Holds the rear bearing of a router spindle and closes the motor's room against the fan's air. In mm: x back from the housing's rear face, y across and z up from the axis.
- Housing: 68 bore; M4 screws at y ±6, z ±39. Air ducts beyond y ±21 and radius 39 must stay open.
- Cowl: rests on this part at x 4; its M4 screws pass through at y ±16, z ±37.5.
- Bearing: 32 outside, x −5.5 to 3.5, 110 N sideways. Its outer ring must slide as the shaft warms.
- Wave spring ahead of the bearing: 26 to 31.5 across, 2.5 long, 60 N.
- Shaft: 19 across ahead of the bearing. Locknut: 31 across, from x 4.
- Leads pass ahead of x −13.
- Up to 80 °C; 3,000 a year.

The bearing has to slide yet stay centred, warm or cold. C45 grows with the bearing's steel, so the 0.015 mm of play in the bore stays as it is. Aluminium would open by a further 0.02 mm over 60 K.

The part is turned, with bore and 67.98 mm spigot ground together so that the bearing sits true to the housing. Ahead of the bearing a 3 mm shoulder carries the spring, and its 20 mm hole leaves 0.5 mm round the shaft.

The flange is a 74 mm disc, 4 mm thick, with a lug above and below. The lugs are 42 mm wide, just up to the ducts, and hold all eight screw holes. Round roots join them to the disc. The front end reaches 11 mm into the housing, clear of the leads.

The model, in FreeCAD:

```python
"""Rear seat.

Z runs rearward along the shaft's axis, from the part's front end at the brief's x = -11. X is the brief's y, and Y its z.
Stations along the axis count from the housing's front face, 174.5 ahead of its rear face.
"""

import math

import FreeCAD as App
import Part
from FreeCAD import Vector

LENGTH = 174.5
REAR_BORE = 68
REAR_SCREWS = [(y, z) for y in (-6, 6) for z in (-39, 39)]  # M4
COWL_SCREWS = [(y, z) for y in (-16, 16) for z in (-37.5, 37.5)]  # M4
REAR_BEARING = (15, 32, 9, 20.4, 21)
REAR_BEARING_X = 169
SPRING_L = 2.5
LUG_R = 2
ROOT_R = 3.2
REAR_SEAT_X, REAR_FLANGE_D, REAR_LUG = REAR_BEARING_X - SPRING_L - 3, 74, (42, 85, 4)
REAR_SPIGOT, REAR_SEAT_BORE = REAR_BORE - 0.02, REAR_BEARING[1] + 0.015
REAR_END = LENGTH + REAR_LUG[2]
REAR_OUT = [(42, LENGTH - 6, 0.5, 0), (REAR_SPIGOT, LENGTH - 2, 0.8, 0.3), (REAR_SPIGOT - 0.6, LENGTH)]
REAR_IN = [(20, REAR_BEARING_X - SPRING_L), (REAR_SEAT_BORE + 0.8, REAR_BEARING_X - 0.5), (REAR_SEAT_BORE, REAR_END, 0, 0.3)]


def steps(start, rows, bore=False):
    """The (diameter, z) corners of turned steps; z = 0 at station start."""
    corners, z, way = [], 0, 2 if bore else -2
    for k, (d, end, *chamfers) in enumerate(rows):
        first, last = chamfers or (0, 0)
        near = [row[0] for row in rows[max(k - 1, 0):k + 2]]
        foot = [next((n for n in near if c and abs(d + way * c - n) < 0.1), d + way * c) for c in (first, last)]  # a chamfer runs out on its neighbour
        for corner in [(foot[0], z), (d, z + first), (d, end - start - last), (foot[1], end - start)]:
            if corner not in corners:
                corners.append(corner)
        z = end - start
    return corners


def half_section(outside):
    """The face between a list of (diameter, z) and the axis, to revolve about Z."""
    corners = outside + [(0, outside[-1][1]), (0, outside[0][1])]
    points = [Vector(d / 2, 0, z) for d, z in corners]
    return Part.Face(Part.makePolygon(points + points[:1]))


def flange(d, lug_w, lug_h, root=ROOT_R):
    """A disc with a lug above and below."""
    r, x, y = d / 2, lug_w / 2, lug_h / 2
    # centre of the root fillet, and where it meets the disc
    cx = x + root
    cy = math.sqrt((r + root) ** 2 - cx ** 2)
    tx, ty = cx * r / (r + root), cy * r / (r + root)
    middle = math.pi + math.atan2(cy, cx) / 2
    mx, my = cx + root * math.cos(middle), cy + root * math.sin(middle)
    bend = LUG_R * (1 - math.sqrt(0.5))

    # counterclockwise, a quarter at a time
    edges = []
    for i, j in [(1, 1), (-1, 1), (-1, -1), (1, -1)]:
        disc_end, root_mid, root_end, side_end, corner_mid, corner_end = [
            Vector(i * px, j * py, 0)
            for px, py in [(tx, ty), (mx, my), (x, cy), (x, y - LUG_R), (x - bend, y - bend), (x - LUG_R, y)]
        ]
        quarter = [
            Part.Arc(disc_end, root_mid, root_end).toShape(),
            Part.LineSegment(root_end, side_end).toShape(),
            Part.Arc(side_end, corner_mid, corner_end).toShape(),
        ]
        if i == j:
            lug_end = Part.LineSegment(corner_end, Vector(-corner_end.x, corner_end.y, 0))
            edges += quarter + [lug_end.toShape()]
        else:
            disc_side = Part.Arc(disc_end, Vector(i * r, 0, 0), Vector(disc_end.x, -disc_end.y, 0))
            edges += quarter[::-1] + [disc_side.toShape()]
    return Part.Face(Part.Wire(edges))


axis = Vector(0, 0, 1)
seat = half_section(steps(REAR_SEAT_X, REAR_OUT)).revolve(Vector(0, 0, 0), axis, 360)
outline = flange(REAR_FLANGE_D, *REAR_LUG[:2]).translated(Vector(0, 0, LENGTH - REAR_SEAT_X))
seat = seat.fuse(outline.extrude(Vector(0, 0, REAR_LUG[2]))).removeSplitter()
seat = seat.cut(half_section(steps(REAR_SEAT_X, REAR_IN, bore=True)).revolve(Vector(0, 0, 0), axis, 360))
for p in REAR_SCREWS + COWL_SCREWS:
    seat = seat.cut(Part.makeCylinder(4.5 / 2, REAR_LUG[2], Vector(*p, LENGTH - REAR_SEAT_X)))

result = seat
Part.show(result)
```
